Grippers bolt to this piece, which turns on the last reducer of a palletizing arm. Measure from the reducer's output face, z towards the tool, in mm.

- Reducer: spigot Ø105, standing 8 proud of a fixed case; six M8 threads on radius 40, at ±14° about 90°, 210° and 330°; Ø4 dowel at radius 46.5, 30°.
- Old grease must be let out sideways from radius 32, at 270°.
- Tool face at z 27, with the holes and recess of ISO 9409-1-100-6-M8: six M8 on a Ø100 circle, Ø63 H7 recess, Ø8 locating hole.
- A pointer plate sits on the rim at 90°, its back 58 from the axis, held by two M4 screws 16 apart at z 15.
- Load: 60 kg hanging, 365 N·m peak torque.
- Grippers are changed often, in dusty air.
- Quantity: 300 a year.

Nearly everything here is concentric, so I turn the flange from C45 and mill the hole patterns afterwards. Steel threads stand up to frequent gripper changes. Blackening protects the piece without building up in the fits.

The outside is Ø122, which leaves 7 mm outside the tool threads. A lip 6 deep reaches over the reducer's spigot and centres on it, and stays 2 clear of the fixed case.

The reducer's screws sit in Ø14 counterbores 10 deep. Their heads lie 2 under the tool face, with 17 of steel beneath them. At 365 N·m each screw's share is 365 / 0.04 / 6 = 1.5 kN, which friction carries. The dowel stands in a radial slot, 4.04 wide and 2 longer than that, so it can't fight the spigot.

A Ø6 hole meets a radial M10×1 port for the old grease. A flat at 58 from the axis seats the pointer.

The model, in FreeCAD:

```python
"""Tool flange."""

import math
import FreeCAD as App
import Part
from FreeCAD import Vector

FLANGE_DROP = 168
LEAD = 0.6
SLIP = 0.04
PITCH = {3: 0.5, 4: 0.7, 5: 0.8, 6: 1, 8: 1.25, 10: 1.5, 12: 1.75, 16: 2}
CLEAR = {3: 3.4, 4: 4.5, 5: 5.5, 6: 6.6, 8: 9, 10: 11, 12: 13.5, 16: 17.5}
SLOT_TRAVEL = 2  # a dowel's slot is so much longer than it is wide
PY = Vector(0, 1, 0)
NY = Vector(0, -1, 0)
PZ = Vector(0, 0, 1)
NZ = Vector(0, 0, -1)


def polar(r, angle, centre=(0, 0)):
    return centre[0] + r * math.cos(math.radians(angle)), centre[1] + r * math.sin(math.radians(angle))


def ring(r, count, first=0, centre=(0, 0)):
    return [polar(r, first + 360 * k / count, centre) for k in range(count)]


# cycloidal reducer of size RV-20E
SPIGOT_D = 105
OUTPUT_R, OUTPUT_ANGLES, OUTPUT_M = 40, (-14, 14), 8  # angles from the middle of each of three groups
DOWEL_R, DOWEL_D = 46.5, 4
OUTPUTS = [polar(OUTPUT_R, group + a) for group in (90, 210, 330) for a in OUTPUT_ANGLES]
WRIST_OUT = -141


def point_of(d):
    """Length of a 118 degree drill's point."""
    return d / 2 / math.tan(math.radians(59))


def turned(profile, at=Vector(0, 0, 0), way=PZ):
    """A body of revolution about way, from (diameter, z) corners."""
    points = [Vector(d / 2, 0, z) for d, z in profile]
    body = Part.Face(Part.makePolygon(points + points[:1])).revolve(Vector(0, 0, 0), PZ, 360)
    body.Placement = App.Placement(at, App.Rotation(PZ, way))
    return body


def drilling(at, way, d, depth, reamed=False):
    side = [(0, 0), (d, 0), (d, depth)]
    if reamed:
        d = round(d - (0.2 if d <= 13 else 0.5), 2)
        side += [(d, depth), (d, depth + 1)]
        depth += 1
    return turned([*side, (0, depth + point_of(d))], at, way)


def tapping(at, way, m, depth, fine=0, drilled=0):
    pitch = fine or PITCH[m]
    core = round(m - pitch + 0.001, 1)
    drill_depth = drilled or depth + 3 * pitch
    return turned([(0, 0), (m, 0), (m, depth), (core, depth), (core, drill_depth), (0, drill_depth + point_of(core))], at, way)


def slot(at, angle, dowel, depth):
    """Takes a reducer's dowel. It fits the dowel across and points at the pilot, so that the pilot alone centres and the dowel alone clocks."""
    x, r = SLOT_TRAVEL / 2, (dowel + SLIP) / 2
    outline = Part.Wire([
        Part.LineSegment(Vector(-x, -r, 0), Vector(x, -r, 0)).toShape(),
        Part.Arc(Vector(x, -r, 0), Vector(x + r, 0, 0), Vector(x, r, 0)).toShape(),
        Part.LineSegment(Vector(x, r, 0), Vector(-x, r, 0)).toShape(),
        Part.Arc(Vector(-x, r, 0), Vector(-x - r, 0, 0), Vector(-x, -r, 0)).toShape(),
    ])
    body = Part.Face(outline).extrude(Vector(0, 0, depth))
    body.Placement = App.Placement(at, App.Rotation(PZ, angle))
    return body


FLANGE_D, FLANGE_LIP, FLANGE_FACE, FLANGE_FLAT, FLANGE_SEAT = 122, 6, FLANGE_DROP + WRIST_OUT, 58, 17
TOOL_RECESS, POINTER_HOLES, POINTER_Z = (63, 6), 8, 15  # ISO 9409-1-100-6-M8
FLANGE_DRAIN = (32, 11)  # the wrist's old grease leaves under one of the reducer's spur gears: radius, height of the cross hole

tool_d, tool_depth = TOOL_RECESS
piece = turned([
    (0, 0),
    (SPIGOT_D, 0),
    (SPIGOT_D, -FLANGE_LIP + LEAD),
    (SPIGOT_D + 2 * LEAD, -FLANGE_LIP),
    (FLANGE_D - 2, -FLANGE_LIP),
    (FLANGE_D, -FLANGE_LIP + 1),
    (FLANGE_D, FLANGE_FACE - 1),
    (FLANGE_D - 2, FLANGE_FACE),
    (tool_d + 2 * LEAD, FLANGE_FACE),
    (tool_d, FLANGE_FACE - LEAD),
    (tool_d, FLANGE_FACE - tool_depth),
    (0, FLANGE_FACE - tool_depth),
])
piece = piece.cut(Part.makeBox(60, FLANGE_D - FLANGE_FLAT, FLANGE_LIP + FLANGE_FACE + 2, Vector(-30, FLANGE_FLAT, -FLANGE_LIP - 1)))

# the dowel's slot, with a lead-in round its mouth
dowel_at = Vector(*polar(DOWEL_R, 30), 0)
piece = piece.cut(slot(dowel_at, 30, DOWEL_D, 7))
mouth = [
    e for e in piece.Edges
    if abs(e.BoundBox.ZMin) < 0.01 and abs(e.BoundBox.ZMax) < 0.01
    and e.CenterOfMass.distanceToPoint(dowel_at) < 4
]
piece = piece.makeChamfer(LEAD, mouth)

plug_at = Vector(0, -FLANGE_D / 2, FLANGE_DRAIN[1])
FLANGE_HOLES = [
    *[drilling(Vector(x, y, FLANGE_FACE), NZ, CLEAR[OUTPUT_M], FLANGE_FACE + 1) for x, y in OUTPUTS],
    *[Part.makeCylinder(7, FLANGE_FACE - FLANGE_SEAT, Vector(x, y, FLANGE_SEAT)) for x, y in OUTPUTS],
    *[tapping(Vector(x, y, FLANGE_FACE), NZ, 8, 14) for x, y in ring(50, 6)],  # ISO 9409-1-100-6-M8
    drilling(Vector(*polar(50, 150), FLANGE_FACE), NZ, 8, 12, reamed=True),
    *[tapping(Vector(s * POINTER_HOLES, FLANGE_FLAT, POINTER_Z), NY, 4, 7) for s in (-1, 1)],
    # a port for a DIN 908 screw plug, with its spot face
    Part.makeCylinder(8, 4, plug_at - PY, PY),
    tapping(plug_at + PY * 3, PY, 10, 10, fine=1, drilled=FLANGE_D / 2 - FLANGE_DRAIN[0]),
    drilling(Vector(0, -FLANGE_DRAIN[0], 0), PZ, 6, FLANGE_DRAIN[1]),
]
for f in FLANGE_HOLES:
    piece = piece.cut(f)

result = piece
Part.show(result)
```
